- Two parallel arm tubes of a paving clamp, 200 mm apart, are tied together so that neither is pushed sideways. This part joins one tube to the tie.
- Tube: 30 wide × 50 high × 2 mm wall, corner radius 3 mm. Datum: its underside.
- Tie: an M10 threaded rod across both tubes, axis 63 mm above the datum. A 16 mm spacer tube round it, 230 mm long, reaches between the outer sides of the pair.
- A lock nut presses on the part's outer face.
- Sideways load: 0.7 kN a pair, along the rod.
- Outdoors, painted with the arm.
- Needed: 1,200 a year.

The rod has to pass 13 mm above the tube's top, so the lug is a flat plate on the tube's outer side that stands up past it. There the spacer butts against its inner face and the nut against its outer one.

The plate is 24 mm wide and ends in a 12 mm radius round an 11 mm hole. Its foot reaches down to 3 mm above the tube's underside, where the flat of the side begins, which gives long weld runs up both edges.

The flat of the tube's side ends 16 mm below the rod. There 0.7 kN bends the plate with 11 N m; at 24 × 5 mm that is about 112 MPa, well inside S355. Laser cutting gives outline and hole in one step, and tumbling breaks the edges before welding and painting.

The model, in build123d:

```python
"""Tie lug."""

import math
from functools import cache
from build123d import *

CLEAR = {6: 6.6, 8: 9, 10: 11, 12: 13, 16: 17}  # clearance holes
ARM_Z = 147
OUTER = (30, 50, 2)
TIE_Z = 185
TIE_LUG = (24, 5)
ARM_BOTTOM = ARM_Z - OUTER[1] / 2
Z = Vector(0, 0, 1)


def polar(r, angle, centre=(0, 0)):
    return centre[0] + r * math.cos(math.radians(angle)), centre[1] + r * math.sin(math.radians(angle))


def bearing(a, b):
    """Direction from a to b, in degrees."""
    return math.degrees(math.atan2(b[1] - a[1], b[0] - a[0]))


def tangent(a, b):
    """Ends of the line from circle a to circle b, each (x, y, r), with circles of positive r on its left."""
    normal = bearing(a, b) - math.degrees(math.acos((a[2] - b[2]) / math.dist(a[:2], b[:2])))
    return polar(a[2], normal, a), polar(b[2], normal, b)


def belt(*circles):
    """The outline that a belt makes round circles (x, y, r), anticlockwise; r is 0 at a sharp corner and negative in a hollow."""
    runs = [tangent(a, b) for a, b in zip(circles, circles[1:] + circles[:1])]
    with BuildSketch() as s:
        with BuildLine():
            for before, run, circle in zip(runs[-1:] + runs, runs, circles):
                if circle[2]:
                    TangentArc(before[1], run[0], tangent=Vector(before[1]) - Vector(before[0]))
                Line(*run)
        make_face()
    return s.sketch


def holes(d, *points, way=Z):
    """Holes right through the piece."""
    with Locations(*[Plane(Vector(p), z_dir=way) for p in points]):
        Hole(d / 2)


@cache
def make_tie_lug():
    """Each pair of arms is tied together over a spacer. Drawn flat from the rod's axis, with y up: the tube's underside is at y = -63."""
    half, drop = TIE_LUG[0] / 2, TIE_Z - ARM_BOTTOM - 3
    with BuildPart() as p:
        extrude(belt((3 - half, 3 - drop, 3), (half - 3, 3 - drop, 3), (0, 0, half)), TIE_LUG[1])
        holes(CLEAR[10], (0, 0))
    return p.part


result = make_tie_lug()
```
